This door closes the battery bay in the robot's left rear corner. It has to come off by hand, without tools, and look like part of the shell.

Datum is the opening's front lower corner, x toward the rear, z up. The opening is 184 x 114 mm with 5 mm corners. The shell is 3 mm thick and leans by 2.5 degrees. From x 83 it curves round the robot's corner, and from z 98 it bends in over a shoulder; surfaces come as CAD.

A frame behind the opening backs the door. It holds four magnets, 6 x 2 mm, at x 6.5 and 169, z 18 and 78. At x 98 the shell's lower edge has a relief 6 mm deep for a fingertip. The door carries no load but its own weight and a lean. 400 a year.

The door continues the shell: same outer surface, same 3 mm wall, with a gap round it that the draft widens to 1.2 mm at the front. It weighs about 70 g, so four small magnets opposite the frame's hold it.

They sit in pockets 2 mm deep from the inside, which leaves 1 mm of skin in front and puts them flush against their partners. The mould opens straight sideways. Two of the pockets lie where the wall turns round the corner, so they are wider there and still release.

A notch of 10 mm radius in the lower edge meets the shell's relief, and a fingertip gets behind the door there. The edges have 0.7 degrees of draft and narrow outward. The piece curves two ways and shows its edges on all sides, so I mould it in ABS and paint it to match the shell.

CAD program (FreeCAD, mm):

```python
"""Battery door, drawn where it sits on the robot: X forward, Y to the left, Z up, the origin on the floor between the drive wheels.

The brief's datum lies at X = -228, Z = 112, and its x runs toward -X.
"""

import math
import FreeCAD as App
import Part
from FreeCAD import Vector

END, SIDE, BOW_R, CORNER_R = 468, 316, 750, 128  # the plan at the shells' foot
SILL, DRAFT, WALL = 53, 2.5, 3
SHELL_FOOT = SILL + 0.5
DECK = 233
SHOULDER, DECK_SIDE, EDGE_R = 23, 283, 9
RAMP = 125  # the deck falls up to this distance from the axle
MOULD_DRAFT = 0.7
DOOR_ROOT = 228
DOOR = (-412, -228, 112, 226)
DOOR_GRIP_X, DOOR_GRIP_R = -326, 10
MAGNET_D, MAGNET_T, MAGNET_X, MAGNET_Z = 6, 2, (-234.5, -397), (130, 190)


def tan(degrees):
    return math.tan(math.radians(degrees))


def polar(r, degrees, centre=(0, 0)):
    return (centre[0] + r * math.cos(math.radians(degrees)), centre[1] + r * math.sin(math.radians(degrees)))


def heading(a, b):
    return math.degrees(math.atan2(b[1] - a[1], b[0] - a[0]))


def on_wall(x, z, inset=0):
    """A point on the left side wall or corner of a shell, and the outward normal there."""
    centre_x, centre_y = corner_centre(END, SIDE, BOW_R, CORNER_R)
    r = CORNER_R - (z - SILL) * tan(DRAFT) - inset
    along = max(abs(x) - centre_x, 0) * math.copysign(1, x)
    across = math.sqrt(r * r - along * along)
    return Vector(x, centre_y + across, z), Vector(along / r, across / r, tan(DRAFT)).normalize()


def corner_centre(end, side, bow_r, corner_r):
    return end - bow_r + math.sqrt((bow_r - corner_r) ** 2 - (side - corner_r) ** 2), side - corner_r


def plan(end, side, bow_r, corner_r, z, start):
    """One end of the body at height z, from x = start: straight sides, round corners and a bow."""
    x, y = corner_centre(end, side, bow_r, corner_r)
    bow_angle = heading((end - bow_r, 0), (x, y))
    bow_x, bow_y = polar(corner_r, bow_angle, (x, y))
    mid_x, mid_y = polar(corner_r, (bow_angle + 90) / 2, (x, y))
    left, right = Vector(x, side, z), Vector(x, -side, z)
    bow_left, bow_right = Vector(bow_x, bow_y, z), Vector(bow_x, -bow_y, z)
    start_left, start_right = Vector(start, side, z), Vector(start, -side, z)
    return Part.Wire([
        Part.LineSegment(left, start_left).toShape(),
        Part.LineSegment(start_left, start_right).toShape(),
        Part.LineSegment(start_right, right).toShape(),
        Part.Arc(right, Vector(mid_x, -mid_y, z), bow_right).toShape(),
        Part.Arc(bow_right, Vector(end, 0, z), bow_left).toShape(),
        Part.Arc(bow_left, Vector(mid_x, mid_y, z), left).toShape(),
    ])


def inset_plan(inset, z, start):
    return plan(END - inset, SIDE - inset, BOW_R - inset, CORNER_R - inset, z, start)


def wall_plan(inset, z, start):
    return inset_plan(inset + (z - SILL) * tan(DRAFT), z, start)


def edges_at(part, z, start):
    return [e for e in part.Edges if all(abs(v.Z - z) < 0.01 for v in e.Vertexes) and e.CenterOfMass.x > start + 1]


def body_end(inset, foot):
    """The rear body beyond the ramp: walls, a bevelled shoulder and the deck, whose rim lies above the door and stays sharp."""
    start, deck = RAMP, DECK - inset
    knee = DECK - SHOULDER - inset * 0.34
    walls = Part.makeLoft([wall_plan(inset, foot, start), wall_plan(inset, knee, start)], True, True)
    crown = plan(454 - 0.65 * inset, DECK_SIDE - 0.3 * inset, 740, 112 - 0.5 * inset, deck, start)
    shoulder = Part.makeLoft([wall_plan(inset, knee, start), crown], True, True)
    # trimmed to one flat face at the start, where the fillet runs out
    trim = Part.makeBox(20, 3 * SIDE, 2 * DECK, Vector(start - 10, -1.5 * SIDE, 0))
    body = walls.fuse(shoulder).cut(trim).Solids[0]
    body = body.makeFillet(EDGE_R - inset, edges_at(body, knee, start + 10))
    return body.rotated(Vector(0, 0, 0), Vector(0, 0, 1), 180)


def door_outline(size, y, grow=0):
    x0, x1, z0, z1 = size
    corners = ((x1 - 5, z1 - 5), (x0 + 5, z1 - 5), (x0 + 5, z0 + 5), (x1 - 5, z0 + 5))
    arcs = []
    for i, centre in enumerate(corners):
        points = [polar(5 + grow, 90 * i + turn, centre) for turn in (0, 45, 90)]
        arcs.append([Vector(x, y, z) for x, z in points])
    edges = []
    for i, arc in enumerate(arcs):
        edges.append(Part.Arc(*arc).toShape())
        edges.append(Part.LineSegment(arc[2], arcs[(i + 1) % 4][0]).toShape())
    return Part.Wire(edges)


def magnet_places():
    return [on_wall(x, z, WALL) for x in MAGNET_X for z in MAGNET_Z]


def magnet_pockets():
    """Sunk from the inside into the door; wider where the wall runs aslant."""
    pockets = []
    for point, normal in magnet_places():
        r = MAGNET_D / 2 + 0.2 + MAGNET_T * math.tan(math.acos(normal.y))
        floor = Part.Face(Part.Wire([Part.makeCircle(r, point + normal * MAGNET_T, normal)]))
        pockets.append(floor.extrude(Vector(0, -(2 * MAGNET_T + 1), 0)))
    return pockets


def side_prism(outline, root):
    """A body from y = root out through the side, that narrows outward; outline gives its section at y, grown by so much."""
    return Part.makeLoft([outline(y, -(y - root) * tan(MOULD_DRAFT)) for y in (root, SIDE + 2)], True, True)


outer, inner = body_end(0, SHELL_FOOT), body_end(WALL, SHELL_FOOT - 10)
prism = side_prism(lambda y, grow: door_outline(DOOR, y, grow - 0.2), DOOR_ROOT)
piece = prism.common(outer).cut(inner)
grip = Part.makeCone(DOOR_GRIP_R - 0.2, DOOR_GRIP_R + 0.2, 22, Vector(DOOR_GRIP_X, SIDE - 20, DOOR[2]), Vector(0, 1, 0))
piece = piece.cut(grip)
for pocket in magnet_pockets():
    piece = piece.cut(pocket)

result = piece
Part.show(result)
```
